A robot shows its state by four blue light strips in its plastic end panels. We need the translucent window for one strip: 6,000 a year.

The panel is ABS, 3 mm thick, curved to a 533 mm outside radius. Its opening is a notch in the top edge, 17 deep. At the panel's inner face it is 220.4 wide at the top and 205.9 at the foot, with 9 mm lower corners. Another cover passes 1 mm above the panel's edge, so nothing may stick up there. The outside should look flush.

Behind it goes a flat circuit board, 180 × 16 × 1.6, with two 3.2 mm holes 150 apart at half the opening's height. Its front face belongs 20 mm behind the panel's outermost point. It is held by 2.9 × 9.5 tapping screws from behind. The single lamps should blend into an even band. Indoor use, with the odd knock from a passing box.

At 6,000 a year, a curved window with screw bosses is a clear case for injection moulding. Opal PC spreads the light and takes knocks.

The front fills the notch with 0.3 mm of play at each end, measured at the panel's inner face; the notch's ends are cut radially and the front's have draft, so the gap opens to 1 mm outside. The front stops 0.1 mm under the panel's surface, so no edge stands proud. The wall is 2 mm except at the bosses, to cool evenly. A 2 mm flange reaches nearly 6 mm past the opening at ends and foot and is glued to the panel's back. There is none above, where the other cover passes; the top edge is flat, with 0.6° of draft. The rim's other walls, inside and out, are about 3 mm deep and would scrape along the mould if they were square, so they and the flange's edge have about 1° of draft, or 0.05 mm. As the front is curved, this makes the gap at its foot 0.3 mm near the ends and 0.45 mm in the middle.

Two bosses carry the board. They end 20 mm behind the front, so the flat board clears the curved wall. In the middle the lamps then have about 18 mm in which to spread. At the board's ends they have only about 10, and the window runs up to 20 mm past the board, so the band may be spotty or dim there. That is still to be tried with the real board behind a sample. The bosses are slim, 5.8 mm at the tip with 1° of draft, to limit sink marks in the lit face. Their holes start at 2.4 mm for the 2.9 screws and are deeper than the screws reach. They run on to 2 mm from the lit face, as holes 0.9 mm shallower would leave a spot 2.9 mm thick, which can sink. Even so each boss's own wall is 2.1 mm thick at its foot, where about 1.2 is usual on a 2 mm face, so a faint sink mark may remain. The bosses should be formed by inserts in the mould, which can be changed for slimmer ones if the first mouldings show a mark when lit.

The part in CadQuery (millimetres):

```python
"""Light diffuser."""

import math
import cadquery as cq

BODY_R = 535
WALL = 3
PANEL_INSET = 2
PANEL_R = BODY_R - PANEL_INSET
INNER_R = PANEL_R - WALL
LIGHT_HALF = 12
LIGHT_FOOT = 11.2
LIGHT_H = 17
LIGHT_CORNER = 9
LENS_WALL, LENS_FLANGE, LENS_BOSS_X, LIGHT_BOARD_BACK = 2, 6, 75, 20
LENS_DRAFT = 1  # of all walls but the top edge
SIDES = (-1, 1)


def tan(angle):
    return math.tan(math.radians(angle))


def polar(r, angle):
    return (r * math.cos(math.radians(angle)), r * math.sin(math.radians(angle)))


def light_outline(top, foot, height, corner, above=0):
    """A light strip seen from outside, its top edge on y = 0: half widths at top and foot, rounded below."""
    over = top + (top - foot) * above / height
    points = [(-foot, -height), (foot, -height), (over, above), (-over, above)]
    return cq.Sketch().polygon(points + points[:1]).vertices("<Y").fillet(corner).reset()


def drum(r):
    """All within radius r of the axis of the panel's curve, which lies PANEL_R behind the origin."""
    return cq.Workplane("XZ", origin=(0, 100, -PANEL_R)).circle(r).extrude(200)


LENS_BOSSES = [(s * LENS_BOSS_X, -LIGHT_H / 2) for s in SIDES]


def lens_outlines(grown):
    """The outline at the back and, drawn in by the draft, at the front. It has its true size where the panel's inner face meets the notch's ends."""
    top, foot = (polar(INNER_R, a)[1] - 0.3 for a in (LIGHT_HALF, LIGHT_FOOT))
    true_z = polar(INNER_R, LIGHT_HALF)[0] - PANEL_R
    sizes = [(z, grown - (z - true_z) * tan(LENS_DRAFT)) for z in (-30, 0)]
    # outer forms stand 1 too high, and are trimmed to the top edge later
    return [
        light_outline(
            top + g, foot + g, LIGHT_H - 0.2 + g, LIGHT_CORNER + g, g if grown < 0 else 1
        ).moved(cq.Location((0, 0, z)))
        for z, g in sizes
    ]


def lens_form(grown):
    return cq.Workplane("XY").placeSketch(*lens_outlines(grown)).loft(ruled=True)


def lens_hollow():
    return lens_form(-LENS_WALL).intersect(drum(PANEL_R - 0.1 - LENS_WALL))


# draft of the top edge
below_top = (
    cq.Workplane(cq.Plane((0, 0, -LIGHT_BOARD_BACK), (1, 0, 0), (0, -1, -tan(0.6))))
    .rect(400, 400)
    .extrude(100)
)

high = LIGHT_BOARD_BACK - PANEL_R + math.sqrt(PANEL_R**2 - LENS_BOSS_X**2) - LENS_WALL / 2
boss_feet = cq.Workplane("XY", origin=(0, 0, -LIGHT_BOARD_BACK)).pushPoints(LENS_BOSSES)
bosses = boss_feet.eachpoint(cq.Solid.makeCone(2.9, 2.9 + high * tan(1), high))
# leaves one wall before the lit face
boss_holes = boss_feet.eachpoint(cq.Solid.makeCone(1.2, 1.05, high - LENS_WALL / 2 - 0.1))

result = (
    lens_form(LENS_FLANGE)  # flange behind the panel
    .intersect(drum(INNER_R))
    .union(lens_form(0))
    .intersect(drum(PANEL_R - 0.1))
    .cut(drum(INNER_R - LENS_WALL))
    .cut(lens_hollow())
    .intersect(below_top)
    .union(bosses)
    .cut(boss_holes)
)
```
